- Closes the upper part of a service window in a grapple's frame, in front of hoses and valves.
- Datum: the frame's vertical axis and the top of its flange. The flange's underside is 31.75 mm down.
- The window lies between two cheeks. At 380 mm from the axis they are 161 mm each side of the middle at 197 mm down, and 133 mm at 588 mm down. Above 197 mm down they stand upright.
- Below, a flat plate is welded on. It leans inwards from 382 mm off the axis at 588 mm down, where it is 244 mm wide, to 302 mm at 960 mm down. Above that width it rises to a point in the middle, 539 mm down.
- A bolting tab is welded inside its top.
- One fitter lifts the whole cover away.
- Hazard: swinging scrap, rain.
- 200 a year.

The cover has to stop scrap and still be light to lift. I use 4.8 mm S355, laser cut, which makes this panel about 5.5 kg.

A flat sheet would drum and dent, so it gets one upright crease, 5 degrees each side. At the widest place the middle stands 12.8 mm proud of the edges, which makes the panel about eight times as stiff along its height as flat sheet. It costs one stroke of the brake.

The panel is 292 mm wide from its top edge to 197 mm down and narrows to 244 mm at the foot, as the cheeks close in. That leaves at least 9 mm each side, so it comes out without jamming. The top edge stays 2 mm under the flange. The bottom edge is cut as an inverted V, 49 mm high in the middle, because that is the line where a creased panel meets the flat plate that leans inwards.

The full width up to the top edge keeps the window's top corners shut. The cheeks don't close in above 197 mm down, so if the panel narrowed there to 206 mm, the gap each side would grow from 15 mm to about 50 mm and scrap could reach the hoses. The wide top costs about 0.3 kg.

The part in build123d (millimetres):

```python
"""Cover panel. x runs across it from one edge at the widest place, y down from the top of the frame's flange, z outward from the inner face of the first half, which lies flat."""

import math
from build123d import *

T5 = 4.76
T32 = 31.75


class Strip:
    """A plate braked along parallel lines. path: the sharp corners of its underside in plane; the metal lies to its left."""

    def __init__(self, path, t, r, plane=Plane.XZ):
        self.t, self.r, self.k = t, r, 0.43 if r <= 3 * t else 0.5
        ways = [Vector(*b) - Vector(*a) for a, b in zip(path, path[1:])]
        self.lengths, self.starts, self.bends = [w.length for w in ways], [0], []
        for before, after in zip(ways, ways[1:]):
            angle = math.atan2(before.cross(after).Z, before.dot(after))
            setback = (r + t if angle > 0 else r) * math.tan(abs(angle) / 2)
            begin = self.starts[-1] + before.length - setback
            end = begin + abs(angle) * (r + self.k * t)
            self.bends.append((begin, end, math.degrees(angle)))
            self.starts.append(end - setback)
        self.length = self.starts[-1] + self.lengths[-1]
        self.place = Location(plane) * Location(Plane(origin=path[0], x_dir=ways[0], z_dir=(-ways[0].Y, ways[0].X, 0)))

    def edge(self, widths):
        """One long edge of the blank, with a width at each corner of the path."""
        spots = [(0,), *(bend[:2] for bend in self.bends), (self.length,)]
        return [(u, w) for spot, w in zip(spots, widths) for u in spot]


def beside(path, gap):
    """The path moved to its left by gap."""
    ways = [(Vector(*b) - Vector(*a)).normalized() for a, b in zip(path, path[1:])]
    lefts = [Vector(-w.Y, w.X) for w in ways]
    pairs = zip([lefts[0], *lefts], [*lefts, lefts[-1]])
    return [tuple(Vector(*p) + (a + b) * (gap / (1 + a.dot(b))))[:2] for p, (a, b) in zip(path, pairs)]


def between(a, b, value, axis=1):
    """The point on the line from a to b whose coordinate on that axis is value."""
    share = (value - a[axis]) / (b[axis] - a[axis])
    return tuple(p + share * (q - p) for p, q in zip(a[:2], b[:2]))


def both_sides(edge, axis=1):
    """An edge and its mirror image, as one outline; axis is the coordinate that changes sign."""
    return [*edge, *(tuple(-v if k == axis else v for k, v in enumerate(p)) for p in reversed(edge) if p[axis])]


FLANGE_T = T32
COVER_RIDGE, COVER_CREASE, COVER_KNEE = 393, 5, -588
COVER_EDGE = [(146, -FLANGE_T - 2), (146, -197), (122, COVER_KNEE)]  # half width, height; upright at the top, as the cheeks are
COVER_FOOT = (302, -1004)
COVER_ANKLE = -960


def outline(corners):
    """A face from its corners (x, y), or (x, y, radius) where one is rounded."""
    points, ends = [Vector(*c[:2]) for c in corners], []
    with BuildSketch() as face:
        with BuildLine():
            for k, (p, c) in enumerate(zip(points, corners)):
                back, on = (points[k - 1] - p).normalized(), (points[(k + 1) % len(points)] - p).normalized()
                reach = c[2] / math.tan(math.radians(back.get_angle(on) / 2)) if len(c) > 2 else 0
                ends.append((p + back * reach, p + on * reach))
                if reach:
                    TangentArc(*ends[-1], tangent=-back)
            for (_, start), (end, _) in zip(ends, [*ends[1:], ends[0]]):
                Line(start, end)
        make_face()
    return face.sketch


def braked(blank, strip):
    """The facets and bends of a blank, its first facet lying where it was cut."""
    def cut_across(u, place):
        line = blank.faces()[0].intersect(Edge.make_line((u, -2000, 0), (u, 2000, 0)))
        ys = [v.Y for edge in line.edges() for v in edge.vertices()]
        return Face(Wire.make_polygon([(u, min(ys), 0), (u, max(ys), 0), (u, max(ys), strip.t), (u, min(ys), strip.t)])).moved(place)

    solids, place, last = [], Location(), -2000
    for begin, end, angle in [*strip.bends, (4000, 0, 0)]:
        window = Face(Wire.make_polygon([(last, -2000), (begin, -2000), (begin, 2000), (last, 2000)]))
        solids += [Solid.extrude(facet, (0, 0, strip.t)).moved(place) for facet in blank.intersect(window).faces()]
        if angle:
            centre = strip.t + strip.r if angle > 0 else -strip.r
            bent = [place * Pos(begin, 0, centre) * Rot(0, -angle * f, 0) * Pos(-begin - (end - begin) * f, 0, -centre) for f in (0, 0.5, 1)]
            cuts = [cut_across(begin + (end - begin) * f, at) for f, at in zip((0, 0.5, 1), bent)]
            if abs(cuts[0].area - cuts[2].area) < 0.01:
                solids.append(Solid.revolve(cuts[0], abs(angle), Axis((begin, 0, centre), (0, -angle, 0)).located(place)))
            else:
                solids.append(Solid.make_loft([cut.outer_wire() for cut in cuts]))
            place, last = bent[2], end
    return solids


def cover_r(y):
    return COVER_RIDGE - abs(y) * math.tan(math.radians(COVER_CREASE))


COVER_WIDEST = COVER_EDGE[1][0]
COVER = Strip(beside([(cover_r(y), y) for y in (COVER_WIDEST, 0, -COVER_WIDEST)], -T5), T5, 12, Plane.XY)
COVER_SLOPE = [(cover_r(COVER_EDGE[2][0]), COVER_KNEE), (COVER_FOOT[0], COVER_ANKLE)]
COVER_PEAK = between(*COVER_SLOPE, COVER_RIDGE, 0)[1]  # where the crease runs out on the lower panel


def cover_panel_blank():
    begin, end, _ = COVER.bends[0]
    edge = [*((y / math.cos(math.radians(COVER_CREASE)), -z) for y, z in COVER_EDGE[:2]), (COVER_EDGE[2][0], -COVER_KNEE - 1.3), ((end - begin) / 2, -COVER_PEAK - 1.3)]
    return outline([((begin + end) / 2 + u, v) for u, v in both_sides(edge, 0)])


def spots(points, z):
    return [Pos(x, y, z) for x, y in points]


blank = cover_panel_blank()
strip = COVER

with BuildPart() as plate:
    add(braked(blank, strip))

result = plate.part
```
